The jack needs an oil tank round its cylinder, which is 75 mm across. The tank isn't under pressure, but must not weep.

Heights count from the base's shoulder, 115 mm across, on which the tank stands.
- **Foot:** it fits over a 109.3 mm spigot, 10 mm high, with an O-ring proud of it between 3 and 7 mm.
- **Top:** a nut clamps it down through a nylon ring, 78.3 x 86 mm, whose underside is at 172.5 mm. The nut's 78 mm skirt passes through.
- **Oil:** a full stroke draws 424 cm³ from above the spigot. Leave a reserve. Filling is through an 8 mm hole at the back, shut by a rubber plug.
- **Sides:** the pump starts 60 mm from the axis. Lugs for a carrying handle are welded on at 134 mm.

3,000 a year, and no money for deep-drawing tools.

The tank has to narrow from the base to the nut without a seam that could weep. I spin it as a domed cup from 2.5 mm DC01, which needs only a former and also welds well for the lugs.

The outside is 114 mm, 3 mm short of the pump. Inside, the ring of space round the cylinder has 49 cm². The fill hole is centred at 112 mm, so oil can stand 98 mm above the spigot: 481 cm³, or 57 more than a stroke needs.

The wall is straight up to 134 mm and then follows a 57 mm radius to the mouth. Spun rims are neither flat nor true, so both ends are faced and bored. The top becomes a flat ring from 78.4 to 84 mm for the nylon. The foot is bored to 109.4 mm, with a lead-in that slips over the O-ring.

The part in CadQuery (millimetres):

```python
"""Shell."""

from math import cos, radians, sin, sqrt
import cadquery as cq

SHELL_Z = 38
NUT_Z = 194
NUT_SKIRT_H = 19
SHELL_D, SHELL_T, SHELL_STRAIGHT, SHELL_SEAT_D, SHELL_SEAT_L, SHELL_MOUTH = 114, 2.5, 134, 109.4, 12, 78.4
GASKET = (78.3, 86, 2.5)
FILL_D, FILL_Z = 8, 112
SHELL_H = NUT_Z + NUT_SKIRT_H - GASKET[2] - SHELL_Z

OUTER_R = SHELL_D / 2
INNER_R = OUTER_R - SHELL_T


def dome(r, angle):
    """A point on the dome's arc of radius r, the angle in degrees up from its equator."""
    return r * cos(radians(angle)), SHELL_STRAIGHT + r * sin(radians(angle))


# the wall in section, with the seat at its foot and the mouth at its top
shell = (
    cq.Workplane("XZ")
    .moveTo(SHELL_SEAT_D / 2 + 0.7, 0)
    .lineTo(SHELL_SEAT_D / 2, 2)
    .lineTo(SHELL_SEAT_D / 2, SHELL_SEAT_L)
    .lineTo(INNER_R, SHELL_SEAT_L)
    .lineTo(INNER_R, SHELL_STRAIGHT)
    .threePointArc(
        dome(INNER_R, 20),
        (SHELL_MOUTH / 2, SHELL_STRAIGHT + sqrt(INNER_R**2 - (SHELL_MOUTH / 2) ** 2)),
    )
    .lineTo(SHELL_MOUTH / 2, SHELL_H)
    .lineTo(sqrt(OUTER_R**2 - (SHELL_H - SHELL_STRAIGHT) ** 2), SHELL_H)
    .threePointArc(dome(OUTER_R, 20), (OUTER_R, SHELL_STRAIGHT))
    .lineTo(OUTER_R, 0)
    .close()
    .revolve(360, (0, 0, 0), (0, 1, 0))
)

# the fill hole, through one wall only
fill_hole = (
    cq.Workplane("XZ", origin=(0, SHELL_D / 2, FILL_Z))
    .workplane(offset=-1)
    .circle(FILL_D / 2)
    .extrude(2 * SHELL_T + 1)
)

result = shell.cut(fill_hole)
```
